We need 100,000 of these a year: the axle that joins the two drive wheels of a small robot vacuum and takes its turning from a bevel gear between them. Datum: the middle of the axle, where the upright drive shaft's axis crosses it; distances along the axle.

- Gear: acetal, with a 5.4 mm hub; bore 2.34 mm, from 2.9 to 6.6 mm on one side. The teeth push it outward, but when it is pressed on from outside it must stop exactly at 2.9.
- Bearings: 2.2 mm holes in plastic, from 6.7 to 8.2 mm on each side.
- Wheels: acetal, with 4.4 mm hubs; blind bores of 1.94 mm, from 8.4 to 13 mm on each side; the axle's ends set how far they go on.
- The drive shaft's end, 3.6 mm across, comes within 2.1 mm of the axle's centre line.

Torque is 19 mN m, or 100 at stall. The robot's 5 N may rest on the wheels. Damp floors.

Stall torque sizes it: 100 N mm in a 2 mm shaft gives 16 x 100 / (π x 2³) = 64 MPa of shear, which soft steel takes easily. So the axle is 2 mm wire, 26 mm long, and its ends bottom in the wheels' bores.

The gear needs a firm stop. A collar 3.6 mm across and 0.8 mm thick ends at 2.9 mm from the middle. Next to it the shaft is 2.4 mm thick for 3.1 mm, a press of 0.06 mm in the gear's bore. Because this seat is thicker than the rest, the gear slides freely over the shaft's end and grips only where it belongs. A short cone then leads down to 2 mm, before the bearing begins.

Smooth presses would be too weak for stall. Acetal relaxes to a modulus of about 1300 MPa, which leaves some 18 MPa on the gear's seat and 21 in a wheel. With a friction of 0.15 the gear would then hold 0.15 x 18 x π x 2.4² x 2.8 / 2 = 68 N mm, and a wheel that is held alone 0.15 x 21 x π x 2² x 4 / 2 = 79, against 100. So the axle has straight rolled knurls: 2.5 mm over 24 crests on the gear's seat, from 3.3 to 5.8 mm, and 2.1 mm over 20 crests on both ends, from 9 to 12.5 mm. The crests stand 0.05 mm above the plain shaft and bite about that deep into the acetal, which yields at some 60 MPa. By their flanks alone the gear holds 24 x 0.05 x 2.5 x 1.22 x 60 = 220 N mm, and a wheel 20 x 0.05 x 3.5 x 1.02 x 60 = 214. The grooves leave 1.9 mm of steel at the ends, where stall gives 16 x 100 / (π x 1.9³) = 74 MPa of shear, still easy for soft steel. The gear's bore still passes the knurl on the end.

Cold heading upsets collar and seat from the wire in one quick step, without chips. The knurls are rolled in next, before plating. Nickel plating keeps rust off on damp floors. The ends are bevelled by 0.3 mm to enter the wheels.

The part in CadQuery (millimetres):

```python
"""The axle, upright: z = 0 is its end away from the gear, and its middle, the brief's datum, lies at z = 13."""

import cadquery as cq

PIN_D = 2
AXLE_L = 26
SHAFT_EDGE = 0.3
SHAFT_SEAT_D, SHAFT_SEAT_L, SHAFT_COLLAR_D, SHAFT_COLLAR_T = 2.4, 3.1, 3.6, 0.8  # the gear passes the thinner end and stops on the collar
MITRE_Z = (2.9, 5.5, 6.6)
SEAT_KNURL, END_KNURL = (2.5, 3.3, 5.8, 24), (2.1, 9, 12.5, 20)  # width over the crests, start and end from the middle, number of crests
GROOVE_R = 0.1  # rolling raises the crests with the metal from these grooves
AXLE_COLLAR = AXLE_L / 2 + MITRE_Z[0] - SHAFT_COLLAR_T


def shaft_section(length, collar):
    """A 2 mm shaft with a collar, whose underside lies at that height, and the seat of a mitre gear above it."""
    r, rim, seat, top = PIN_D / 2, SHAFT_COLLAR_D / 2, SHAFT_SEAT_D / 2, collar + SHAFT_COLLAR_T
    tail = [(r - SHAFT_EDGE, 0), (r, SHAFT_EDGE), (r, collar)] if collar else []
    return [(0, 0), *tail, (rim, collar), (rim, top), (seat, top), (seat, top + SHAFT_SEAT_L), (r, top + SHAFT_SEAT_L + 0.5),
            (r, length - SHAFT_EDGE), (r - SHAFT_EDGE, length), (0, length)]


def knurl(body, side, d, start, end, crests):
    """A straight knurl, d across its crests, between two distances from the axle's middle."""
    base = cq.Workplane("XY", origin=(0, 0, AXLE_L / 2 + min(side * start, side * end)))
    band = base.circle(d / 2).extrude(end - start)
    grooves = base.polarArray(d / 2, 0, 360, crests).circle(GROOVE_R).extrude(end - start)
    return body.union(band).cut(grooves)


axle = (
    cq.Workplane("XZ")
    .polyline(shaft_section(AXLE_L, AXLE_COLLAR))
    .close()
    .revolve(360, (0, 0, 0), (0, 1, 0))
)
axle = knurl(axle, 1, *SEAT_KNURL)
for side in (1, -1):
    axle = knurl(axle, side, *END_KNURL)

result = axle
```
